A honey pail needs its carrying handle. It must lift the full pail, which weighs 110 N with its 10.5 kg of honey, with a factor of two, so 110 N a side, swing over the lid to either side, and go on without tools.

Measure from the pail's axis, at the height of the handle's pivots. The pail has two opposite ears, each a 1.5 mm wall standing between 115.5 and 117 mm from the axis. Each has a 6.4 mm eye with a 5.3 mm throat that opens downward. Behind each ear there is 8 mm of free depth.

The lid must be cleared all the way over. Its top edge has a radius of 113 mm and lies 50 mm up; its lip has a radius of 115.4 mm, 33 mm up. A tab at the back reaches 124 mm at that same height.

It is washed at 50 °C with the pail. Quantity: 30,000 a year.

Polypropylene bends without cracking and snaps well, so strap and studs are one injection moulding, made in its bowed shape.

The bow is a half circle of 118 mm inside radius on 25 mm straight legs. Without the legs it would catch the lid, whose top edge passes √(113² + 50²) = 124 mm from the centre.

The strap is 7 x 1.6 mm, which puts 110 / 11.2 = 10 MPa in each leg. It widens to 9.5 mm over a 70 mm grip, and to 14 x 3.5 mm at the ends to back up the studs.

The studs are 6 mm thick, so they snap through the 5.3 mm throat and then turn freely. Loaded at the ear's inner edge, 2.5 mm from the strap, each sees 110 x 2.5 / 21.2 = 13 MPa, and its root is filleted. Heads of 10 mm stop the studs from pulling out sideways. The 2.9 mm necks leave room for the 1.5 mm ear and the fillet.

CAD program (FreeCAD, mm):

```python
"""Bail. The studs lie on the x axis, and the bow points to -y."""

import math

import FreeCAD as App
import Part
from FreeCAD import Vector

BAIL_R, BAIL_LEG, BAIL_T = 118, 25, 1.6  # moulded in its bow and not flat
STRAP_W, GRIP_W, GRIP_L, GRIP_RUN = 7, 9.5, 70, 14
BAIL_END_D, BAIL_END_T, BAIL_END_RUN = 14, 3.5, 45  # the strap widens and thickens toward its studs
STUD_D, STUD_L, STUD_FILLET, STUD_HEAD_D, STUD_HEAD_T = 6, 2.9, 0.8, 10, 2


def tangent_angle(x, y, r):
    """Angle at which the clockwise tangent from (x, y) touches a circle of radius r about the origin."""
    return math.atan2(y, x) - math.acos(r / math.hypot(x, y))


def bow_section(z):
    """Two straight legs, thicker at their ends, and a half circle, with 1 degree of draft from z = 0."""
    draft = abs(z) * math.tan(math.radians(1))
    inner, bow, outer = BAIL_R + draft, BAIL_R + BAIL_T - draft, BAIL_R + BAIL_END_T - draft
    a = tangent_angle(BAIL_R + BAIL_END_T, BAIL_LEG - end, BAIL_R + BAIL_T)
    tx, ty = bow * math.cos(a), bow * math.sin(a) - BAIL_LEG
    corner = (bow - outer * math.cos(a)) / math.sin(a) - BAIL_LEG
    right = Part.makePolygon([Vector(outer, BAIL_END_D, z), Vector(outer, corner, z), Vector(tx, ty, z)])
    outer_arc = Part.Arc(Vector(tx, ty, z), Vector(0, -BAIL_LEG - bow, z), Vector(-tx, ty, z))
    left = Part.makePolygon([
        Vector(-tx, ty, z),
        Vector(-outer, corner, z),
        Vector(-outer, BAIL_END_D, z),
        Vector(-inner, BAIL_END_D, z),
        Vector(-inner, -BAIL_LEG, z),
    ])
    inner_arc = Part.Arc(Vector(-inner, -BAIL_LEG, z), Vector(0, -BAIL_LEG - inner, z), Vector(inner, -BAIL_LEG, z))
    close = Part.makePolygon([Vector(inner, -BAIL_LEG, z), Vector(inner, BAIL_END_D, z), Vector(outer, BAIL_END_D, z)])
    return Part.Wire(right.Edges + [outer_arc.toShape()] + left.Edges + [inner_arc.toShape()] + close.Edges)


reach, end = BAIL_LEG + BAIL_R + BAIL_T, BAIL_END_D / 2
bail = Part.makeLoft([bow_section(z) for z in (-end - 1, 0, end + 1)], True, True)

# round ends that taper into a narrow strap
end_a = tangent_angle(-BAIL_END_RUN, STRAP_W / 2, end)
ey, ez = end * math.cos(end_a), end * math.sin(end_a)
x0 = -2 * BAIL_R
end_arc = Part.Arc(Vector(x0, ey, ez), Vector(x0, end, 0), Vector(x0, ey, -ez))
sides = Part.makePolygon([
    Vector(x0, ey, -ez),
    Vector(x0, -BAIL_END_RUN, -STRAP_W / 2),
    Vector(x0, -2 * reach, -STRAP_W / 2),
    Vector(x0, -2 * reach, STRAP_W / 2),
    Vector(x0, -BAIL_END_RUN, STRAP_W / 2),
    Vector(x0, ey, ez),
])
outline = Part.Face(Part.Wire([end_arc.toShape()] + sides.Edges)).extrude(Vector(4 * BAIL_R, 0, 0))

# the wider grip
grip_x, run_x = GRIP_L / 2, GRIP_L / 2 + GRIP_RUN
grip_points = [
    (run_x, -STRAP_W / 2), (run_x, STRAP_W / 2), (grip_x, GRIP_W / 2), (-grip_x, GRIP_W / 2),
    (-run_x, STRAP_W / 2), (-run_x, -STRAP_W / 2), (-grip_x, -GRIP_W / 2), (grip_x, -GRIP_W / 2),
]
grip_wire = Part.makePolygon([Vector(x, 0, z) for x, z in grip_points + grip_points[:1]])
grip = Part.Face(grip_wire).extrude(Vector(0, -2 * reach, 0))
bail = bail.common(outline.fuse(grip))

# headed stud, with a fillet at its root
neck, root = BAIL_R - STUD_L, BAIL_R + 0.2
root_r = STUD_FILLET + 0.2
fillet_start = Vector(root, STUD_D / 2 + root_r, 0)
fillet_end = Vector(root - root_r, STUD_D / 2, 0)
fillet_mid = Vector(
    root - root_r + root_r * math.cos(math.radians(45)),
    STUD_D / 2 + root_r - root_r * math.sin(math.radians(45)),
    0,
)
fillet = Part.Arc(fillet_start, fillet_mid, fillet_end)
profile = Part.makePolygon([
    fillet_end,
    Vector(neck, STUD_D / 2, 0),
    Vector(neck - 0.1, STUD_HEAD_D / 2, 0),
    Vector(neck - STUD_HEAD_T / 2, STUD_HEAD_D / 2, 0),
    Vector(neck - STUD_HEAD_T, STUD_D / 2, 0),
    Vector(neck - STUD_HEAD_T - 0.1, 0, 0),
    Vector(root + 1, 0, 0),
    Vector(root + 1, STUD_HEAD_D / 2, 0),
    Vector(root, STUD_HEAD_D / 2, 0),
    fillet_start,
])
stud = Part.Face(Part.Wire([fillet.toShape()] + profile.Edges)).revolve(Vector(0, 0, 0), Vector(1, 0, 0), 360)

result = bail.fuse(stud).fuse(stud.mirror(Vector(0, 0, 0), Vector(1, 0, 0)))
Part.show(result)
```
